- Half of a blower's casing, on the inlet side. It leads air round the wheel and up to a heater.
- Datum: the shaft's axis and the joint plane with the motor-side half. Seen from the inlet, the outlet points up, on the right, and the wheel turns anticlockwise.
- Wheel: 230 mm diameter, wholly in the other half.
- Outlet: a flat heater floor 179 mm above the shaft. Its opening is 85 mm wide, centred 88.5 mm to the right, and reaches 43 mm into this half. Two M6 bolts fall in this half, 86 ± 48.8 mm to the right and 48.8 mm from the joint. The gasket between is 1 mm thick and 156 mm across, and its opening reaches 47 mm into this half.
- Inlet: a sleeve of 129 mm diameter enters on the axis. A cover of 117 mm radius is held by six M4 screws on a 110 mm radius, the first toward the right.
- Flow: 2.2 m³/min. The blower hangs from the floor and weighs about 9 kg.
- The fitter must be able to check the sense of rotation.
- 800 a year.

The casing has a spiral, an outlet neck and a flange in one piece, which suits casting. At 800 a year a gravity die pays, while a pressure die would cost far more. I use A356 with walls of about 4 mm, and 2° of draft from the joint plane, so the half draws straight off.

Three arcs of 132, 138 and 144 mm radius make the spiral. It runs into a neck that opens to the heater's port. The side face lies 51 mm from the joint: the 47 mm passage plus the wall.

Six lugs round the rim, with 4.5 mm holes, join the halves. The inlet is bored to 130 mm for the sleeve. Bosses on the inside give the six cover screws 8 mm of thread in a thin wall. The flange has flats milled under its two bolts, because its underside is drafted.

Joint and flange are cast with 1.5 mm to spare and milled flat. A raised arrow shows the rotation.

The part in FreeCAD (millimetres):

```python
"""Inlet scroll."""

import math
import FreeCAD as App
import Part
from FreeCAD import Vector

CLEAR = {3: 3.4, 4: 4.5, 5: 5.5, 6: 6.6, 8: 9, 12: 12.5, 16: 16.4, 20: 20.4}  # clearance holes
DIE_DRAFT = 2
CAST_FILLET = 3
DIE_STOCK = 1.5
HEATER_Z = 556
MICA_T = 1
NECK_OFFSET = 86
BLOWER_Z = 377
SCROLL_HALF, SCROLL_CROWN, SCROLL_WALL = 51, 8, 4
VOLUTE_R, VOLUTE_STEP = 132, 6  # its radius grows by a step at each quarter turn
SCROLL_BOSS = 10  # screw bosses
EYE_R = 65
LUG_OUT, LUG_D, LUG_T, LUG_AT = 7, 12, 7, (77, 138, 207, 282, 345)
NECK_LUG = (146.5, 110)
NECK_FRONT, NECK_BACK, NECK_FLAT = 42, 135, (80, 102)
NECK_H = HEATER_Z - MICA_T - BLOWER_Z
ARROW_AT, ARROW_LEAN, ARROW_L, ARROW_H = (112, 62), 10, 34, 1
ARROW_SHAFT, ARROW_HEAD = 4, (12, 16)
BLOWER_FLANGE_D, BLOWER_FLANGE_T = 156, 8
BLOWER_BOLT_R, FLANGE_SEAT = 69, 13
COVER_SCREW_R = 110
IMPELLER_R = 115
UP = Vector(0, 0, 1)


def polar(r, angle):
    return r * math.cos(math.radians(angle)), r * math.sin(math.radians(angle))


def circle_of(r, count, start=0, at=(0, 0)):
    """Places evenly spaced on a circle."""
    return [(at[0] + x, at[1] + y) for x, y in (polar(r, start + 360 * k / count) for k in range(count))]


def corners(w, h, at=(0, 0)):
    return [(at[0] + i * w / 2, at[1] + j * h / 2) for i, j in ((-1, -1), (1, -1), (1, 1), (-1, 1))]


def spot(u, v, w, along="Z"):
    """The point at w along X (u, v are y, z), Y (x, z) or Z (x, y)."""
    return {"X": Vector(w, u, v), "Y": Vector(u, w, v), "Z": Vector(u, v, w)}[along]


def closed(runs, along="Z", at=0):
    """A face bounded by runs of one point, or of three for an arc, with lines between them."""
    runs = [[spot(p.x, p.y, at, along) for p in run] for run in runs]
    edges = []
    for run, following in zip(runs, runs[1:] + runs[:1]):
        if len(run) == 3:
            edges.append(Part.Arc(*run).toShape())
        if (following[0] - run[-1]).Length > 1e-6:
            edges.append(Part.makeLine(run[-1], following[0]))
    return Part.Face(Part.Wire(edges))


def bends(points):
    """Each corner with its radius, the ways to its neighbours and half the angle between them."""
    found = []
    for before, here, after in zip(points[-1:] + points[:-1], points, points[1:] + points[:1]):
        p = Vector(here[0], here[1], 0)
        a = (Vector(before[0], before[1], 0) - p).normalize()
        b = (Vector(after[0], after[1], 0) - p).normalize()
        found.append((p, here[2] if len(here) > 2 else 0, a, b, a.getAngle(b) / 2))
    return found


def outline(points, along="Z", at=0):
    """A face through corners (u, v) or (u, v, radius)."""
    runs = []
    for p, r, a, b, half in bends(points):
        if r:
            runs.append((p + a * (r / math.tan(half)), p + (a + b).normalize() * (r / math.sin(half) - r), p + b * (r / math.tan(half))))
        else:
            runs.append((p,))
    return closed(runs, along, at)


def inset(points, d):
    """Rounded corners, listed counter-clockwise, moved in by d."""
    moved = []
    for p, r, a, b, half in bends(points):
        turn = math.copysign(1, b.cross(a).z)
        q = p + (a + b).normalize() * (turn * d / math.sin(half))
        moved.append((q.x, q.y, r - turn * d))
    return moved


def prism(points, start, end, along="Z"):
    """Extrudes an outline along X (drawn in y, z), Y (in x, z) or Z (in x, y)."""
    return outline(points, along, start).extrude(spot(0, 0, end - start, along))


def rounds(d, places, start, end, along="Z"):
    """Cylinders at places given as for prism."""
    return [Part.makeCylinder(d / 2, end - start, spot(u, v, start, along), spot(0, 0, 1, along)) for u, v in places]


def loft(faces):
    return Part.makeLoft([face.OuterWire for face in faces], True, True)


def merged(shape):
    """Makes one face of neighbours that lie on the same surface, flat lofted ones too."""
    upgrade = Part.ShapeUpgrade.UnifySameDomain(shape, True, True, True)
    upgrade.build()
    return upgrade.shape()


def joined(shape, *others):
    """Fuses shapes into one solid."""
    for other in others:
        shape = merged(shape.fuse(other))
    return shape.Solids[0]


def point_on(edge, share):
    return edge.valueAt(edge.getParameterByLength(share * edge.Length))


def inside_corners(part):
    """The edges at which two faces meet in a hollow."""
    found = []
    for edge in part.Edges:
        faces = part.ancestorsOfType(edge, Part.Face)
        if len(faces) != 2:
            continue
        p = point_on(edge, 0.4)
        a, b = [face.normalAt(*face.Surface.parameter(p)) for face in faces]
        if a.dot(b) < 0.97 and part.isInside(p + (a - b).normalize() * 0.1, 1e-6, False):
            found.append(edge)
    return found


MIDDLE = [(0, 0)]
BLOWER_BOLTS = circle_of(BLOWER_BOLT_R, 4, 45)
VOLUTE = list(zip(corners(VOLUTE_STEP, VOLUTE_STEP), [VOLUTE_R + k * VOLUTE_STEP for k in range(3)], (30, 180, 270), (180, 270, 360)))  # centre, radius, from, to
VOLUTE_END, NECK_ROOT = VOLUTE_R + 2.5 * VOLUTE_STEP, VOLUTE_STEP / 2
LUGS = [circle_of(r + LUG_OUT, 1, a, centre)[0] for centre, r, first, last in VOLUTE for a in LUG_AT if first < a < last] + [NECK_LUG]
COVER_SCREWS = circle_of(COVER_SCREW_R, 6)
FLANGE_BOLTS, FLANGE_UNDER = [(x + NECK_OFFSET, z) for x, z in BLOWER_BOLTS if z > 0], NECK_H - BLOWER_FLANGE_T
FLANGE_GRIP = BLOWER_FLANGE_T - DIE_STOCK


def volute(crown):
    """Three arcs about the corners of a small square; crown(r) is the section of the rim, from the joint to the side."""
    low, high = crown(0)[0][1], crown(0)[-1][1]
    sectors = []
    for (x, y), r, first, last in VOLUTE:
        section = outline([(0, low), *crown(r), (0, high)], "Y")
        section = section.rotated(Vector(0, 0, 0), UP, first).translated(Vector(x, y, 0))
        sectors.append(section.revolve(Vector(x, y, 0), UP, last - first))
    return joined(*sectors, *rounds(2 * IMPELLER_R, MIDDLE, low, high))


def rotation_arrow():
    (wide, long), shaft = ARROW_HEAD, ARROW_SHAFT / 2
    side = [(shaft, 0, 1), (shaft, ARROW_L - long, 1), (wide / 2, ARROW_L - long, 1)]
    points = [*side, (0, ARROW_L, 1), *[(-u, v, r) for u, v, r in side[::-1]]]
    top = inset(points, ARROW_H * math.tan(math.radians(30)))
    arrow = loft([outline(points, "Z", SCROLL_HALF), outline(top, "Z", SCROLL_HALF + ARROW_H)])
    return arrow.rotated(Vector(0, 0, 0), UP, ARROW_LEAN).translated(Vector(*ARROW_AT, 0))


def ear(grown, z):
    """A lug's section, round at its outer end."""
    r, back = LUG_D / 2 + grown, -10 - grown
    return closed([(Vector(back, -r, 0),), (Vector(0, -r, 0), Vector(r, 0, 0), Vector(0, r, 0)), (Vector(back, r, 0),)], "Z", z)


def scroll_outside():
    """Half a casing with its outlet neck, flange and lugs, solid; there is stock on its joint face, z = 0, and on the flange."""
    h, low, slope = SCROLL_HALF, -DIE_STOCK, math.tan(math.radians(DIE_DRAFT))
    bead = lambda r: [(r + 2.1, low), (r + 1.8, 2), (r, 4)]
    crown = lambda r: bead(r) + [(r - 1.2, 27, 140), (r - SCROLL_CROWN, h, 3.5)]
    front = [(NECK_FLAT[0], h), (NECK_FRONT + 2, h - 10, 28), (NECK_FRONT, low)]
    root = crown(VOLUTE_END) + [(VOLUTE_END - 2 * SCROLL_CROWN, h)]
    mouth = bead(NECK_BACK) + [(NECK_BACK - 0.6, 14, 100), (NECK_BACK - 4, h - 10, 22), (NECK_FLAT[1], h)]
    rim, top = BLOWER_FLANGE_D / 2, NECK_H + DIE_STOCK

    # the drafted slab stands well clear of the disc that trims it
    lean, high = rim * slope, 2 * rim - low
    slab = prism([(FLANGE_UNDER - lean, low), (top + lean / 2, low), (top - lean / 2, high), (FLANGE_UNDER + lean, high)], NECK_OFFSET - 2 * rim, NECK_OFFSET + 2 * rim, "X")
    disc = rounds(BLOWER_FLANGE_D, [(NECK_OFFSET, 0)], 0, 2 * NECK_H, "Y")[0]
    disc = disc.rotated(Vector(NECK_OFFSET, 0, 0), Vector(0, 1, 0), 90)  # its seam goes below the joint
    flange = slab.common(disc).Solids[0]

    neck = loft([outline(rear + front, "Y", y) for y, rear in ((NECK_ROOT, root), (FLANGE_UNDER, mouth))])
    part = joined(volute(crown), neck)
    edges = []
    for edge in inside_corners(part):
        p = point_on(edge, 0.5)
        if NECK_FRONT < p.x < NECK_FLAT[0] and p.y > 0:
            edges.append(edge)
    part = part.makeFillet(CAST_FILLET - 1, edges)

    part = joined(part, flange)
    part = part.makeFillet(CAST_FILLET, [edge for edge in inside_corners(part) if point_on(edge, 0.5).y > FLANGE_UNDER - 4])

    lug = loft([ear(0, LUG_T), ear((LUG_T - low) * slope, low)])
    part = joined(part, *[lug.rotated(Vector(0, 0, 0), UP, a).translated(Vector(x, y, 0)) for (x, y), a in zip(LUGS, LUG_AT + (0,))])
    edges = []
    for edge in inside_corners(part):
        p = point_on(edge, 0.5)
        if min(math.dist((p.x, p.y), at) for at in LUGS) < LUG_D + 2:
            edges.append(edge)
    part = part.makeFillet(CAST_FILLET / 2, edges)
    return joined(part, rotation_arrow())


def scroll_hollow(screws):
    """The air's way round the impeller to the outlet; the cut-off is where the volute meets the neck's front wall."""
    h, w, low, back, boss = SCROLL_HALF - SCROLL_WALL, SCROLL_WALL, -DIE_STOCK, NECK_BACK - SCROLL_WALL, SCROLL_BOSS / 2
    crown = lambda r: [(r - w, low), (r - w - 1.2, 26.5, 130), (r - SCROLL_CROWN - 3, h, CAST_FILLET)]
    front = [(NECK_FLAT[0] + 0.5, h), (NECK_FRONT + w + 2, h - 9, 24), (NECK_FRONT + w, low)]
    root = crown(VOLUTE_END) + [(VOLUTE_END - 2 * SCROLL_CROWN, h)]
    mouth = [(back, low), (back - 0.6, 14, 96), (back - 4, h - 9, 18), (NECK_FLAT[1] - 0.5, h)]
    pad = outline([(0, -w), (boss - 0.5, -w), (boss, 0, 2), (boss + 2, 0), (boss + 2, w), (0, w)], "Y").revolve(Vector(0, 0, 0), UP, 360)
    neck = loft([outline(rear + front, "Y", y) for y, rear in ((NECK_ROOT, root), (FLANGE_UNDER, mouth), (NECK_H + 10, mouth))])
    part = joined(volute(crown), neck)
    return part.cut([pad.translated(Vector(x, y, h)) for x, y in screws])


def flange_seat(x):
    r, y = 5, NECK_H - FLANGE_GRIP - 5
    end = (FLANGE_SEAT + 9) / 2
    left = (Vector(x - end + r, y + r, 0), Vector(x - end, y, 0), Vector(x - end + r, y - r, 0))
    right = (Vector(x + end - r, y - r, 0), Vector(x + end, y, 0), Vector(x + end - r, y + r, 0))
    return [left, right]


opening_r = EYE_R
screws = COVER_SCREWS
lug_hole = CLEAR[4]

part = scroll_outside().cut(scroll_hollow(screws))
part = part.cut(rounds(2 * opening_r, MIDDLE, 0, SCROLL_HALF))
part = part.common(Part.makeBox(2 * NECK_H, 2 * NECK_H, NECK_H, Vector(-NECK_H, -NECK_H, 0)))
for x, z in FLANGE_BOLTS:
    start = z - FLANGE_SEAT / 2
    part = part.cut(closed(flange_seat(x), "Z", start).extrude(Vector(0, 0, NECK_H - start)))
part = part.cut(rounds(4, screws, SCROLL_HALF - 2 * SCROLL_WALL, SCROLL_HALF))
part = part.cut(rounds(lug_hole, LUGS, 0, LUG_T))
part = part.cut(rounds(CLEAR[6], FLANGE_BOLTS, FLANGE_UNDER, NECK_H, "Y"))

result = merged(part)
Part.show(result)
```
